Wires leave each joint of a robot arm through a machined hole in an aluminium wall, and its edge must not cut them.

- Wall: 4 mm thick, flat on both sides, with a 22 mm reamed hole. Datum: the wall's outer face.
- On the inner side the wires lie flat on the wall, under a clip beside the hole, and turn through a right angle into it.
- Finished wires are drawn through with their plugs on. The largest plug is 15.5 × 8.1 mm.
- The part goes in from the outer face by hand, before the wiring. The inner side can't be reached well with a tool.
- It must stay in while plugs are pulled through in either direction.
- Indoors, inside a closed housing, dry.
- Six per arm, 3,600 a year.

A push-in bush with its own catches needs no tool on the far side, and at 3,600 a year it is a moulding. PA6 is smooth against wire insulation and tough enough to snap.

The largest plug measures √(15.5² + 8.1²) = 17.5 mm across its corners, so the bore is 19.4 mm. The sleeve is 21.8 mm outside, which leaves a 1.2 mm wall. A 26 mm flange, 1.5 mm thick, rests on the wall's outer face, and its inner edge is rounded to 1 mm where the wires bend over it.

Two opposite legs, 4 mm wide and freed by 1 mm slits, end in barbs that catch 0.4 mm behind the hole's edge. Pushing in bends each leg by 0.4 mm over 4.4 mm: 1.5 × 1.2 × 0.4 / 4.4² = 3.7% strain, which PA6 stands for a single fitting. The barbs sit 0.4 mm beyond the wall, so they spring out fully. The flange is notched over each barb, so the mould needs no slide.

The sleeve and its slits run 1 mm past the wall's inner face, and the bore's edge there is rounded to 0.5 mm. A sleeve that ended flush with the wall could slip 0.4 mm back into the hole, which would bare the aluminium edge where the wires turn in; this one still stands out 0.6 mm after that slip. The guide is pushed in with its legs a quarter turn away from the wires, so that these turn in over the rounded edge and not over a leg.

The model, in FreeCAD:

```python
"""Cable guide."""

import math

import FreeCAD as App
import Part
from FreeCAD import Vector

WALL = 4  # castings
GUIDE_D = 22
GUIDE_BORE = 19.4
GUIDE_FLANGE = 26
GUIDE_LIP = 1.5
GUIDE_PLAY = 0.2
GUIDE_PAST = 1  # the sleeve runs this far past the wall's inner face, to keep the wires off the hole's edge


class BARB:  # the guide's two snap legs
    high = 0.5
    wide = 4
    slit = 1
    play = 0.4
    land = 0.4
    ramp = 1.4


ORIGIN, UP = Vector(0, 0, 0), Vector(0, 0, 1)


def section(*corners):
    """Half section for a revolve about z, from corners (r, z). A third figure rounds the corner, or chamfers it if negative."""
    points = [Vector(corner[0], 0, corner[1]) for corner in corners]
    ends = []  # start, middle and end of each corner
    for i, corner in enumerate(corners):
        point = points[i]
        size = corner[2] if len(corner) == 3 else 0
        back = (points[i - 1] - point).normalize()
        ahead = (points[(i + 1) % len(points)] - point).normalize()
        if size > 0:
            half = back.getAngle(ahead) / 2
            reach = size / math.tan(half)
            middle = point + (back + ahead).normalize() * (size / math.sin(half) - size)
        else:
            reach, middle = -size, None
        ends.append((point + back * reach, middle, point + ahead * reach))

    edges = []
    for i, (start, middle, end) in enumerate(ends):
        edges.append(Part.LineSegment(ends[i - 1][2], start).toShape())
        if middle is not None:
            edges.append(Part.Arc(start, middle, end).toShape())
        elif len(corners[i]) == 3:
            edges.append(Part.LineSegment(start, end).toShape())
    return Part.Face(Part.Wire(edges))


def guide_windows():
    """The flange is notched over each barb, so that the mould needs no slide."""
    low = -WALL - BARB.play
    height = GUIDE_LIP - low
    wires = []
    for z, grow in ((low, 0), (GUIDE_LIP, height * math.tan(math.radians(4)))):
        x, y = (GUIDE_FLANGE + 4) / 2 + grow, BARB.wide / 2 + grow
        wires.append(Part.makePolygon([Vector(-x, -y, z), Vector(x, -y, z), Vector(x, y, z), Vector(-x, y, z), Vector(-x, -y, z)]))
    windows = Part.makeLoft(wires, True, True)
    hole = Part.makeCylinder((GUIDE_D - GUIDE_PLAY) / 2, height + 2, Vector(0, 0, low - 1))
    return windows.cut(hole.rotated(ORIGIN, UP, 90))  # seam clear of the windows


r, bore, catch = (GUIDE_D - GUIDE_PLAY) / 2, GUIDE_BORE / 2, -WALL - BARB.play
tip, end = catch - BARB.land - BARB.ramp, -WALL - GUIDE_PAST

guide = section((bore, GUIDE_LIP, 1), (GUIDE_FLANGE / 2, GUIDE_LIP), (GUIDE_FLANGE / 2, 0), (r, 0), (r - 0.05, end, -0.3),
                (bore + 0.05, end, 0.5), (bore, 0)).revolve(ORIGIN, UP, 360)
slot = BARB.wide + 2 * BARB.slit
guide = guide.cut(Part.makeBox(GUIDE_FLANGE, slot, -end, Vector(-GUIDE_FLANGE / 2, -slot / 2, end)))
guide = guide.cut(guide_windows())

legs = section((bore, 0), (r, 0), (r, catch), (r + BARB.high, catch), (r + BARB.high, catch - BARB.land), (r - 0.3, tip),
               (bore + 0.1, tip)).revolve(ORIGIN, UP, 360)
legs = legs.rotated(ORIGIN, UP, 90)  # seam clear of the legs
legs = legs.common(Part.makeBox(GUIDE_FLANGE, BARB.wide, -tip, Vector(-GUIDE_FLANGE / 2, -BARB.wide / 2, tip)))

result = guide.fuse(legs).removeSplitter()
Part.show(result)
```
